Inside a robot's dust box, a frame must hold a glued mesh 0.5 mm thick flat over the dirt and lift out by hand for cleaning. In mm back from the front wall and up from the ledge it rests on: the room is 97.4 wide, with front corners of about 8.7 radius; the opening below is 95.4 wide from 1 to 27.9; two stops stand at 30.9; and the box's cover closes at 8.2. An air chimney 45.6 x 5.6, centred 4.1 back, ends 6.6 below the ledge and blows straight up with 1.6 L/s of dusty air, which must not blow straight through the mesh; 200,000 are needed each year.

The frame should block as little mesh as it can, yet stay flat and be easy to grip. It is an ABS moulding, 97 x 30.5 mm and 1.2 thick, with a rim 2.5 wide to glue the mesh to. That leaves 0.2 mm to the walls, while the edge still laps the ledge all round.

A closed strip 48 mm long backs the mesh over the chimney and turns the jet back into the box, so dirt drops before the air reaches the mesh. Three ribs 2 mm wide support the mesh. About 2,000 mm2 stays open, so the air passes at 1.6 L/s / 2,000 mm2 = 0.8 m/s.

Two fins, 24 mm long and 1.1 thick at the top, serve as finger grips. They end 7.7 mm above the frame's underside, which with the mesh is 8.2 mm, so the closed cover holds the frame down without any clip. The flat underside is the parting face, and the gate is at the free rear edge.

The model, in OpenSCAD:

```openscad
// Filter frame, in mm. It roofs the dust with the mesh, 2000 mm2 and dirty side down;
// a closed strip over the chimney turns the jet back into the box.
//
// x = 0 is the box's middle; +y points forward, and the box's front wall stands at y = 11.2.
// z = 0 is the frame's underside, 0.5 above the ledge. The heights SHELF_Z, FILTER_Z (the ledge)
// and BIN_TOP_Z (the closed cover) count from the floor.

$fn = 96;
eps = 0.01;

THIN = 1.2;
DRAFT = 0.7;
BIN_W = 100;
BIN_FRONT = 12.5;
BIN_STEP = -18;
BIN_CORNER = 10;
LEDGE = 1;
SHELF_Z = 32.4;
BIN_TOP_Z = 41.8;
SLOT_W = 5;
NOZZLE_WALL = 1.4;
SLOT_Y = BIN_FRONT - LEDGE - 0.5 - NOZZLE_WALL - SLOT_W / 2;  // the chimney stands against the front wall
FILTER_Z = SHELF_Z + THIN;
FILTER_T = 0.5;
FILTER_RIM = 2.5;
FILTER_GRIP_X = 24;
FILTER_INSET = THIN + 0.3;
FILTER_W = BIN_W - 2 * FILTER_INSET;
FILTER_FRONT = BIN_FRONT - FILTER_INSET;
FILTER_REAR = BIN_STEP - 1.5;

middle = (FILTER_FRONT + FILTER_REAR) / 2;
span = FILTER_FRONT - FILTER_REAR - FILTER_RIM;

// A box from z0 up to z1, narrowing by the draft to length x width at its top.
module pad(length, width, z0, z1) {
    height = z1 - z0;
    grow = 2 * height * tan(DRAFT);
    translate([0, 0, z0])
        linear_extrude(height = height, scale = [length / (length + grow), width / (width + grow)])
            square([length + grow, width + grow], center = true);
}

module filter_plan(inset = 0) {
    x = FILTER_W / 2 - inset;
    front = FILTER_FRONT - inset;
    rear = FILTER_REAR + inset;
    corner = BIN_CORNER - FILTER_INSET - inset;
    hull()
        for (side = [-1, 1]) {
            translate([side * (x - 1), rear + 1]) circle(r = 1);
            translate([side * (x - corner), front - corner]) circle(r = corner);
        }
}

module filter_frame() {
    linear_extrude(height = THIN) {
        difference() {
            filter_plan();
            filter_plan(FILTER_RIM);
        }
        translate([0, SLOT_Y]) square([2 * FILTER_GRIP_X, SLOT_W + 1], center = true);
        for (x = [-FILTER_GRIP_X, 0, FILTER_GRIP_X])
            translate([x, middle]) square([2, span], center = true);
    }
    // two fins to lift it by, which the cover holds down
    for (side = [1, -1])
        translate([side * FILTER_GRIP_X, middle, 0])
            pad(1.1, span - 4, THIN - eps, BIN_TOP_Z - FILTER_Z - FILTER_T);
}

filter_frame();
```
